This is the left side of a combat robot's floating armour, one a year. It takes hits from spinning weapons, with tyres turning 10 mm inside it. A radio aerial and a live light sit behind it and must work through it. From the front edge and mid-height, it meets M6 threads at x 18 (z ±14.75, ±44.25, ±73.75), in two rows of six at z ±84 from x 268.5 to 723.5, and at (976, ±17) and (987, 0). It must cover the edge of a lid whose top is at z 101. Behind x 958 it closes a bumper that narrows at 30 degrees a side to 29 mm high at x 1004. A switch, keyed from outside, sits at (357, -26) on four M4 screws, 66 x 20 mm apart.

Metal would hide the light and screen the aerial, so the wall is polycarbonate, which also gives under a blow and springs back. At 10 mm it weighs about 2.3 kg; 3 mm titanium of this outline would be 2.6 kg.

It is routed from flat sheet, 1,007 mm long and 202 mm high, so its upper edge comes level with the lid. From x 860 both edges run in at 30 degrees to a blunt end 32 mm high, a few millimetres outside the bumper. The corners of the taper are rounded to 10 mm to give a weapon less to catch; cracks would start at the holes, not at these outside corners. The 21 holes for M6 are 6.6 mm, which leaves the sheet free to move a little. The switch adds four 4.5 mm holes and a 9 mm hole for its key.

The model, in CadQuery:

```python
"""Left wall, drawn flat: x runs back from the front edge, y up from mid-height (the brief's z), z outward from the inner face."""

from math import radians, tan
import cadquery as cq

SIDES = (-1, 1)
CLEAR = {3: 3.4, 4: 4.5, 5: 5.5, 6: 6.6, 8: 9, 10: 11}  # ISO 273 clearance holes
TYRE_D = 254
AXLE_Z = TYRE_D / 2
FRONT_X, REAR_X = 156, 836
MID_X = (FRONT_X + REAR_X) / 2
ROOM_H = 196
LID_T = 3
SIDE_T = 10
FRONT_T = 5
SIDE_HALF, TAPER_X, TAPER, TAIL_X = ROOM_H / 2 + LID_T, 860, 30, 1007
ANGLE_LINE = 14
ANGLE_PITCH = 91
ANGLE_HOLES = [ANGLE_PITCH * (k - 2.5) for k in range(6)]
FRONT_FACE = 3
FRONT_BACK = FRONT_FACE + FRONT_T
CORNER_W = 20
CORNER_ROW = [29.5 * (k - 2.5) for k in range(6)]
LUG_HOLES = [(976, -17), (987, 0), (976, 17)]
SWITCH_X = 357
SWITCH_Z = 101
SWITCH_GRID = (66, 20)


def grid(pitch, at=(0, 0)):
    return [(at[0] + a * pitch[0] / 2, at[1] + b * pitch[1] / 2) for a in SIDES for b in SIDES]


def level(points):
    """Turns heights above the ground into heights from the wall's middle, which lies at axle height."""
    return [(u, z - AXLE_Z) for u, z in points]


SIDE_HOLES = [(MID_X + x, way * (ROOM_H / 2 - ANGLE_LINE)) for way in SIDES for x in ANGLE_HOLES] + LUG_HOLES
CORNER_HOLES = [(FRONT_BACK + CORNER_W / 2, z) for z in CORNER_ROW]
WALL_HOLES = SIDE_HOLES + CORNER_HOLES
SWITCH_HOLES = grid(SWITCH_GRID, (SWITCH_X, SWITCH_Z))


def make_right_wall():
    tip = SIDE_HALF - (TAIL_X - TAPER_X) * tan(radians(TAPER))
    return (
        cq.Workplane("XY")
        .polyline([(0, -SIDE_HALF), (TAPER_X, -SIDE_HALF), (TAIL_X, -tip), (TAIL_X, tip), (TAPER_X, SIDE_HALF), (0, SIDE_HALF)])
        .close()
        .extrude(SIDE_T)
        .edges("|Z and (not <X)")
        .fillet(10)
        .faces(">Z")
        .workplane(origin=(0, 0, 0))
        .pushPoints(WALL_HOLES)
        .hole(CLEAR[6])
    )


result = (
    make_right_wall()
    .faces(">Z")
    .workplane(origin=(0, 0, 0))
    .pushPoints(level(SWITCH_HOLES))
    .hole(CLEAR[4])
    .pushPoints(level([(SWITCH_X, SWITCH_Z)]))
    .hole(CLEAR[8])
)
```
